Two small gears hand the drive on to a toy robot's left wheel, one on a swinging arm and one in the housing. A single design is to serve both, at 400,000 pieces a year.

Lengths are measured from the face of the arm that the gear rests on.

- Each runs on a 1.2 mm steel pin with a 2 mm head, 0.5 mm thick.
- Wheel gear: 20 teeth, module 0.4, 20° pressure angle, from 0 to 2 mm; centre distance 6.48 mm.
- Driving pinion: 9 teeth of the same module and pressure angle, with a tooth shift of 0.2, starting at 2.8 mm; centre distance 4.35 mm.
- The two gears also mesh with each other, 4.94 mm apart.
- On the arm, a coil spring round the pin, 1.7 mm outside and 1.6 mm long when fitted, presses on the gear's far end. In the housing the pin's head sits there directly.
- A large wheel turns past at 7.5 mm.
- Tooth force up to 2.5 N, 235 rpm, greased.

Twelve teeth of module 0.4 suit all three centre distances: the plain sums are 6.4, 4.2 and 4.8 mm, and a tooth shift of 0.2 takes up the rest. At 4.7 mm long, the gear covers the wheel gear's 2 mm and still meshes with the driving pinion over 1.9 mm.

The far end has a cup, 2.2 mm across and 0.8 mm deep. On the arm it seats half of the spring's length. In the housing it swallows the pin's head. The arm's pin head then ends at 6.0 mm, 1.5 mm short of the large wheel; without the cup 0.7 mm would be left. One moulding does for both places. Between cup and tooth roots 0.8 mm of wall remains.

The bore is 1.26 mm and 3.9 mm long, a running fit that keeps the gear square on its pin. Acetal is chosen for its low friction on steel. The piece is injection moulded with teeth and bore in the same mould half, so that they stay concentric. The gate lies on the cup's rim, clear of all neighbours.

CAD program (CadQuery, mm):

```python
"""Pinion. z = 0 is the cup's end; the face that rests on the arm lies at z = 4.7. The cup takes the arm's coil spring, or the head of the housing's pin."""

import math
import cadquery as cq

MODULE = 0.4
PRESSURE = 20
SHIFT = 0.2
DEDENDUM = 1.4
ROOT_ROUND = 0.3
THINNED = 0.05
IDLER_TEETH = 12
RUN = 0.06
PINION_L = 4.7
PINION_CUP = (2.2, 0.8)
GEAR_PIN_D = 1.2


def around(centre, r, angle):
    return centre[0] + r * math.cos(math.radians(angle)), centre[1] + r * math.sin(math.radians(angle))


def gear_outline(teeth, shift, module=MODULE):
    """Involute teeth with round roots, the first on +x."""
    pitch, angle = module * teeth / 2, math.radians(PRESSURE)
    base, tip, root = pitch * math.cos(angle), pitch + module * (1 + shift), pitch - module * (DEDENDUM - shift)
    at_pitch = (module * (math.pi / 2 + 2 * shift * math.tan(angle)) - THINNED) / (2 * pitch) + math.tan(angle) - angle
    foot = root + ROOT_ROUND * module
    start = max(base, foot + 0.02)
    middle = (start + tip) / 2 - 0.04

    def flank(r, tooth, way):
        roll = math.acos(min(base / r, 1))
        return around((0, 0), r, 360 * tooth / teeth + way * math.degrees(at_pitch - math.tan(roll) + roll))

    outline = cq.Workplane("XY").moveTo(*flank(foot, 0, -1))
    for k in range(teeth):
        outline = (
            outline.lineTo(*flank(start, k, -1))
            .threePointArc(flank(middle, k, -1), flank(tip, k, -1))
            .lineTo(*flank(tip, k, 1))
            .threePointArc(flank(middle, k, 1), flank(start, k, 1))
            .lineTo(*flank(foot, k, 1))
            .threePointArc(around((0, 0), root, 360 * (k + 0.5) / teeth), flank(foot, k + 1, -1))
        )
    return outline.close()


def bore(d, low, high, lead_low=0.15, lead_high=0.15):
    """The room for a shaft along z, with a lead-in at each end."""
    r = d / 2
    return (
        cq.Workplane("XZ")
        .polyline([(0, low), (r + lead_low, low), (r, low + lead_low), (r, high - lead_high), (r + lead_high, high), (0, high)])
        .close()
        .revolve(360, (0, 0, 0), (0, 1, 0))
    )


d, depth = PINION_CUP
result = (
    gear_outline(IDLER_TEETH, SHIFT)
    .extrude(PINION_L)
    .cut(cq.Workplane("XY").circle(d / 2).extrude(depth))
    .cut(bore(GEAR_PIN_D + RUN, depth, PINION_L, 0.05, 0.05))
)
```
